The floor roller of a household cleaning robot carries two soft wipers that throw crumbs into the suction mouth. Design the wiper. Radii are from the roller's axis.

- Slot in the roller core: 4.8 mm wide from radius 6 to 8, then a neck 2.6 mm wide from 8 to 10. It is open at both ends, 126 mm long, and later closed by 25 mm end caps.
- Floor: 19.2 mm from the axis. The tip should wipe it lightly.
- Housing: inner radius 20.3 mm.
- Guard under the housing: the wipers reach the floor through its opening, 31 mm wide and centred under the axis. Its upper face is 12.7 mm below the axis.
- Speed: 1,250 rpm.
- It meets grit, hair and hard floors, which it must not scratch.
- 200,000 a year, two per roller.

The slot has the same section from end to end, so the wiper can too: an extruded TPE profile cut to 125.8 mm, which leaves 0.1 mm at each cap. TPE bends on the floor without scratching it.

The foot is a T, 4.6 mm wide under a 2.4 mm neck. It slides in from the end with about 0.1 mm of room on each face. At 1,250 rpm the blade's 3 to 4 g pull outward with less than 1 N, which the T holds without glue; the caps keep it from sliding out.

Above the core the blade tapers from 2.4 to 0.8 mm, so it bends near the tip and stays firm at the root. The tip's radius is 19.7 mm: it bends 0.5 mm on the floor and passes the housing with 0.6 mm to spare. The tightest place is the guard's opening, whose upper edges lie at radius √(15.5² + 12.7²) = 20.0 mm: 0.3 mm to spare, and still 0.2 mm when the pull outward takes up the foot's 0.1 mm of room.

CAD program (CadQuery, mm):

```python
"""Roller blade."""

import cadquery as cq

ROLLER_R = 19.7
ROLLER_Y = (-64.5, 61.5)

STRIP_FOOT = [(10, 1.2), (7.9, 1.2), (7.9, 2.3), (6.1, 2.3), (6.1, -2.3), (7.9, -2.3), (7.9, -1.2), (10, -1.2)]
BLADE_OUTLINE = [*STRIP_FOOT, (ROLLER_R, -0.4), (ROLLER_R, 0.4)]
ROLLER_L = ROLLER_Y[1] - ROLLER_Y[0]

blade = (
    cq.Workplane("XY")
    .workplane(offset=0.1)
    .polyline(BLADE_OUTLINE)
    .close()
    .extrude(ROLLER_L - 2 * 0.1)
)

result = blade
```
